The mower's cutter slides up and down on two rods; this frame holds the rods' tops and the motor that lifts it.

Zero is the chassis plane it stands on, midway between the rods, X forward. Screws of 3.5 mm go in at (−18, ±60) and (2, ±60). The rods are 8 mm, at (0, ±36), and end at Z 90; their distance scatters by 0.3. The lifting screw's axis is (−10, 0). Its motor, 25 across, stands with its face at Z 65 on a 10 mm pilot and two M3 screws, 8.5 fore and aft of the axis.

The cutter's arm, 90 wide, comes in from the front, reaches back to X −24 and rises to Z 43, its ribs to 59. Its sleeves, 14.4 across, slide on the rods and must stop against the frame at Z 84. A stalled motor pushes with 120 N, and the lift finds its zero by stalling there. The ceiling is at Z 94.5, with a 38 mm opening for the motor. Inside the mower's closed chassis, dry, 20,000 a year.

Rod seats, motor seat and stop must hold their places to each other, so one moulding carries them all. PA6-GF30 keeps its shape under the screws.

The frame is a hood with an open front for the arm. Its 3 mm deck has its top at Z 65. The sleeves rise to 84, so two chimneys with a 17.4 mm bore let them pass the deck and end in the stops. A deck above the sleeves would lift the motor by some 20 mm.

The left rod's top sits in a hole of 8.1. The right one has a slot of 8.1 × 9 across the frame, which takes up the 0.3 of scatter.

At 120 N the deck, 96 between its side walls, sees about 70 MPa at the motor's holes, even if the back wall gave no help. That happens only in a stall, but the lift stalls each time it finds its zero. PA6-GF30 that has taken up moisture from the air breaks at about 110 MPa.

The open front leans back by 3.5°, so the mould's halves shut there without a slide.

The part in build123d (millimetres):

```python
"""Tower: the frame over the cutter's lift. The brief's zero lies at (136, 0, 112) here; X points forward and Z up."""

import math
from functools import cache
from build123d import *

DRAFT, SHUT_OFF = 1, 3.5  # an opening's edge leans by the second where a mould's halves shut on each other across it
CUT = Mode.SUBTRACT
SIDES = (1, -1)
CLEAR = {2.9: 3.3, 3.5: 3.9, 4.2: 4.6}


def lean(height, angle=DRAFT):
    return abs(height) * math.tan(math.radians(angle))


def paired(spots):
    return [(s[0], side * s[1], *s[2:]) for s in spots for side in SIDES]


def peg(x, y, z0, z1, d, angle=DRAFT):
    """A round boss or core pin, d across at its free end z1 and wider at its root z0."""
    plane = Plane((x, y, z0), x_dir=(1, 0, 0), z_dir=(0, 0, z1 - z0))
    return Solid.make_cone(d / 2 + lean(z1 - z0, angle), d / 2, abs(z1 - z0), plane) if angle else Solid.make_cylinder(d / 2, abs(z1 - z0), plane)


def set_out(points, z=0, grow=0):
    """The corners of an outline that is set out by grow: tip, radius, the way there and on, the way out, and the angle turned."""
    points = [(*p, 0)[:3] for p in points]
    if sum(a[0] * b[1] - a[1] * b[0] for a, b in zip(points, points[1:] + points[:1])) < 0:
        points.reverse()
    for a, b, c in zip(points[-1:] + points, points, points[1:] + points[:1]):
        come, go = Vector(b[0] - a[0], b[1] - a[1]).normalized(), Vector(c[0] - b[0], c[1] - b[1]).normalized()
        turn = math.atan2(come.cross(go).Z, come.dot(go))
        out = Vector(come.Y + go.Y, -come.X - go.X).normalized()
        yield Vector(b[0], b[1], z) + out * (grow / math.cos(turn / 2)), max(b[2] + math.copysign(1, turn) * grow, 0.3) if b[2] else 0, come, go, out, turn


def outline(points, z=0, grow=0):
    """A closed outline through (x, y) or (x, y, corner radius), set out by grow."""
    corners = []
    for tip, r, come, go, out, turn in set_out(points, z, grow):
        run = r * abs(math.tan(turn / 2))
        corners.append((tip - come * run, tip - out * math.copysign(r / math.cos(turn / 2) - r, turn), tip + go * run) if r else (tip,))
    edges = []
    for here, there in zip(corners, corners[1:] + corners[:1]):
        if len(here) > 1:
            edges.append(Edge.make_three_point_arc(*here))
        if (there[0] - here[-1]).length > 1e-5:
            edges.append(Edge.make_line(here[-1], there[0]))
    return Wire(edges)


def rectangle(x0, x1, y0, y1, r=0):
    return [(x0, y0, r), (x1, y0, r), (x1, y1, r), (x0, y1, r)]


def stack(points, *levels, plane=Plane.XY):
    """A body of one outline through levels of (height, how far it is set out there)."""
    return Solid.make_loft([plane * outline(points, z, grow) for z, grow in levels], True)


def pad(points, z0, z1, angle=DRAFT, grow=0, plane=Plane.XY):
    """A drafted pad or pocket that has its outline at the free end z1 and is wider at its root z0."""
    if not angle:
        return Solid.extrude(plane * Face(outline(points, z0, grow)), plane.z_dir * (z1 - z0))
    return stack(points, (z0, grow + lean(z1 - z0, angle)), (z1, grow), plane=plane)


def at_height(edges, z):
    return [e for e in edges if all(abs((e @ t).Z - z) < 0.01 for t in (0, 0.5, 1))]


def rounded(body, z, radius):
    """A pad or pocket with the edge at this height rounded."""
    return body.fillet(radius, at_height(body.edges(), z))


CUT_HIGH = 60
CUT_LOW = 20
ROD, ROD_D, ROD_LENGTH, ROD_FOOT, LEAD_X = (136, 36), 8, 100, 102, 126
CUP_TOP = 155
ARM_THICK = 3
SLEEVE_TOP = 196
STROKE = CUT_HIGH - CUT_LOW
ROD_BOSS_TOP = CUP_TOP - ARM_THICK - STROKE
TOWER_SCREWS = paired([(118, 60), (138, 60)])
CHIMNEY_D = 17.4
TOWER = (108, 148, -48, 48)
TOWER_THICK = 3
LIFT_BOLTS = 8.5
CHIMNEY_BLEND = 1.3
ROD_SEAT, ROD_SEAT_SLOT = ROD_D + 0.1, 9  # the tower holds the left rod in a hole, and the right one in a slot that takes up the scatter of their distance
LIFT_Z = 177
TOWER_DECK = LIFT_Z - TOWER_THICK


def tower_body():
    """The tower's outside; its open front leans back."""
    front = Plane((TOWER[1] + 2.5, 0, LIFT_Z), z_dir=(1, 0, lean(1, SHUT_OFF)))
    return pad(rectangle(TOWER[0], TOWER[1] + 20, TOWER[2], TOWER[3], 5), ROD_BOSS_TOP, LIFT_Z, 1.5, 2.5).split(front, Keep.BOTTOM)


@cache
def make_tower():
    foot, top, (rod_x, rod_y) = ROD_BOSS_TOP, ROD_FOOT + ROD_LENGTH, ROD
    slot = rectangle(rod_x - ROD_SEAT / 2, rod_x + ROD_SEAT / 2, -rod_y - ROD_SEAT_SLOT / 2, -rod_y + ROD_SEAT_SLOT / 2, ROD_SEAT / 2 - 0.2)
    with BuildPart() as tower:
        add(tower_body())
        add(pad(rectangle(TOWER[0] + 2, TOWER[1], -66, 66, 4), foot, foot + TOWER_THICK, 0))
        fillet(at_height(tower.edges(Select.NEW), foot + TOWER_THICK), TOWER_THICK / 2)
        add([peg(x, y, LIFT_Z - 1, z, d) for x, y in paired([ROD]) for z, d in ((SLEEVE_TOP + TOWER_THICK, CHIMNEY_D + 5), (top + 2.5, ROD_D + 5))])
        fillet(tower.edges(Select.NEW), CHIMNEY_BLEND)
        add(rounded(pad(rectangle(TOWER[0], TOWER[1] + 20, TOWER[2], TOWER[3], 5), foot - 1, TOWER_DECK, 1.5), TOWER_DECK, TOWER_THICK / 2), mode=CUT)
        add([rounded(peg(x, y, TOWER_DECK - 1, SLEEVE_TOP, CHIMNEY_D), SLEEVE_TOP, CHIMNEY_BLEND) for x, y in paired([ROD])], mode=CUT)
        add([peg(*ROD, SLEEVE_TOP - 1, top + 0.1, ROD_SEAT, 0), pad(slot, SLEEVE_TOP - 1, top + 0.1, 0)] + [peg(x, y, foot - 1, foot + 4, CLEAR[3.5], 0) for x, y in TOWER_SCREWS], mode=CUT)
        add([peg(LEAD_X, 0, TOWER_DECK - 1, LIFT_Z + 1, 10.2, 0)] + [peg(LEAD_X + s * LIFT_BOLTS, 0, TOWER_DECK - 1, LIFT_Z + 1, 3.3, 0) for s in SIDES], mode=CUT)
    return tower.part


result = make_tower()
```
